Two of these join the left and right landing legs of a spraying drone and carry its tank between them, so 1,000 are needed a year. From the bar's middle, the legs' 19.05 mm uprights stand at ±155 mm; clamp fittings on them take the ends of a 19.05 mm round, each with a level M4 bolt across it at ±128 mm, and the tank is held by upright M6 bolts at ±99 mm. In a landing at three times the drone's weight the tank presses down with 173 N at each M6 bolt, and if the bar takes the legs' whole spreading moment as well, it is bent with 41 N·m; fertiliser drips on it.

Both fittings ask for a 19.05 mm round, so the bar is a length of 6061-T6 tube, sawn, drilled in a jig and anodised.

It is 290 mm long, which leaves 0.5 mm between each end and the upright.

The weak points are the tank bolts' holes, 6.6 mm wide, since they cut the top and bottom of the tube, where bending pulls hardest. With a 2.1 mm wall, 41 N·m gives about 170 MPa there; with 1.5 mm it would be about 210. Yield is roughly 275 MPa, and I want the larger margin for a bar that is meant to survive bad landings.

The 4.5 mm holes for the end bolts run level, through the sides of the tube, where bending hardly stresses it.

The part in FreeCAD (millimetres):

```python
"""Crossbar."""

import math
import FreeCAD as App
import Part
from FreeCAD import Vector

CLEAR = {3: 3.4, 4: 4.5, 5: 5.5, 6: 6.6, 8: 8.4}  # clearance holes by thread
LEG_AT = 310
LEG_D = 19.05
LEG_R = LEG_D / 2
LEG_X = LEG_AT * math.cos(math.radians(60))
CROSSBAR_BOLT = 27
CROSSBAR_END = 10
CROSSBAR_WALL = 2.1
SADDLE_X = 99

half = LEG_X - CROSSBAR_END
start = Vector(-half, 0, 0)
along = Vector(1, 0, 0)
bar = Part.makeCylinder(LEG_R, 2 * half, start, along)
bar = bar.cut(Part.makeCylinder(LEG_R - CROSSBAR_WALL, 2 * half, start, along))

for x in (-SADDLE_X, SADDLE_X):
    bar = bar.cut(Part.makeCylinder(CLEAR[6] / 2, 2 * LEG_D, Vector(x, 0, -LEG_D), Vector(0, 0, 1)))
for x in (CROSSBAR_BOLT - LEG_X, LEG_X - CROSSBAR_BOLT):
    bar = bar.cut(Part.makeCylinder(CLEAR[4] / 2, 2 * LEG_D, Vector(x, -LEG_D, 0), Vector(0, 1, 0)))

result = bar
Part.show(result)
```
